Two 6801 ball bearings (12 x 21 x 5 mm) carry a motor's hollow 12 mm shaft. A screw in the shaft's lower end pulls both inner rings up against the rotor's hub, and something must carry that clamping force from one ring to the other.

With the lower bearing's bottom face as datum, its inner ring ends at 5 mm and the upper one begins at 19 mm. The inner rings are 14.9 mm across. Around the gap is a fixed sleeve with an 18.5 mm bore, which must not be touched. Allow for 2.5 kN from the screw. The piece turns with the shaft at up to 4,250 rpm. We need 360 a year.

Without a spacer, the screw's force would pass from the lower inner ring through the balls and spoil the bearings. So the piece is a plain tube 14 mm long, exactly the distance between the two inner rings.

The bore is 12.1 mm, which slides over the 12 mm shaft. The outside is 14.6 mm: it covers nearly all of each inner ring's face, stays off the seals and outer rings, and clears the fixed sleeve by almost 2 mm all round. The wall is then 1.25 mm with an area of 52 mm², so 2.5 kN gives 48 MPa. 6061-T6 takes that easily, and steel would only add mass.

It is turned from bar. Both ends are faced square to the bore, because a skewed end would tilt the rings.

The part in CadQuery (millimetres):

```python
"""Shaft spacer. The shaft screw clamps through it, and not through the balls.

Its lower end is at z = 0, which is 5 mm above the lower bearing's bottom face.
"""

import cadquery as cq

GLUE = 0.1  # play of the bore on the shaft; nothing is glued here
BEARING_BORE = 12
BEARING_W = 5
UPPER_BEARING_Z = 19
NOSE_D = 14.6
SPACER_L = UPPER_BEARING_Z - BEARING_W
diameter = NOSE_D
wall = (NOSE_D - BEARING_BORE - GLUE) / 2
length = SPACER_L

result = (
    cq.Workplane("XY")
    .circle(diameter / 2)
    .circle(diameter / 2 - wall)
    .extrude(length)
)
```
